Two hydraulic cylinders lift the front end of a dredging robot. Each hangs by its eye between a pair of these pieces on the hull's nose.

- Datum: the pin's axis. The pin is 16 across.
- A pad 6 thick, welded to the hull, has its face 28 behind the axis. It reaches from 50 below to 18 above it.
- The eye is 20 wide; the pair stands 21 apart.
- The cylinder pulls forward with 8.8 kN, half on each piece, at 0 to 31 degrees below level as it swings.
- Its barrel starts 24 from the axis, 26 across there and 42 across from 30 onward. It is wider than the gap between the pair, and mustn't touch at any angle.
- Outdoors and under water. 160 a year.

At the steepest angle, each cheek's 4.4 kN bends its weld line with about 113 N m. On a root 62 high and 6 thick that gives 29 MPa, plus 10 from the direct pull. So 6 mm 5052-H32, cut by laser and welded to the pad, is enough, and it needs no bend.

The front edge lies 18 ahead of the pin, which leaves 10 of metal beyond the hole: 4,400 / (2 × 10 × 6) = 37 MPa in shear. The hole is reamed to 16, since a loose pin would hammer the aluminium.

The lower edge slants up toward the front, and its front corner is rounded to 25. A sharp corner would reach 27 from the pin, and the barrel starts at 24, so the two would collide with the cylinder at its steepest. Rounded, the cheek stays about 2.5 clear. The upper front corner has a radius of 12.

CAD program (CadQuery, mm):

```python
"""Clevis cheek, in side view: x points to the robot's rear, y up. The pin's axis, the brief's datum, lies at (88, 476)."""

import cadquery as cq

THIN = 2
HULL_FRONT = (124, 124, 208, 283)
NOSE_Y = HULL_FRONT[0] - THIN
CLEVIS_T = 6
EYE_PIN = 16
BASE_PIN = (88, 476)
PAD_LOW, PAD_HIGH = 426, 494

back = NOSE_Y - CLEVIS_T
result = (
    cq.Workplane("XY")
    .polyline([
        (back, PAD_LOW + 6),
        (back, PAD_HIGH),
        (BASE_PIN[0] - 18, PAD_HIGH),
        (BASE_PIN[0] - 18, BASE_PIN[1] - 20),
    ])
    .close()
    .extrude(CLEVIS_T)
    .edges("|Z").edges("<X").edges(">Y").fillet(12)
    .edges("|Z").edges("<X").edges("<Y").fillet(25)
    .faces(">Z").workplane(origin=(*BASE_PIN, CLEVIS_T))
    .hole(EYE_PIN)
)
```
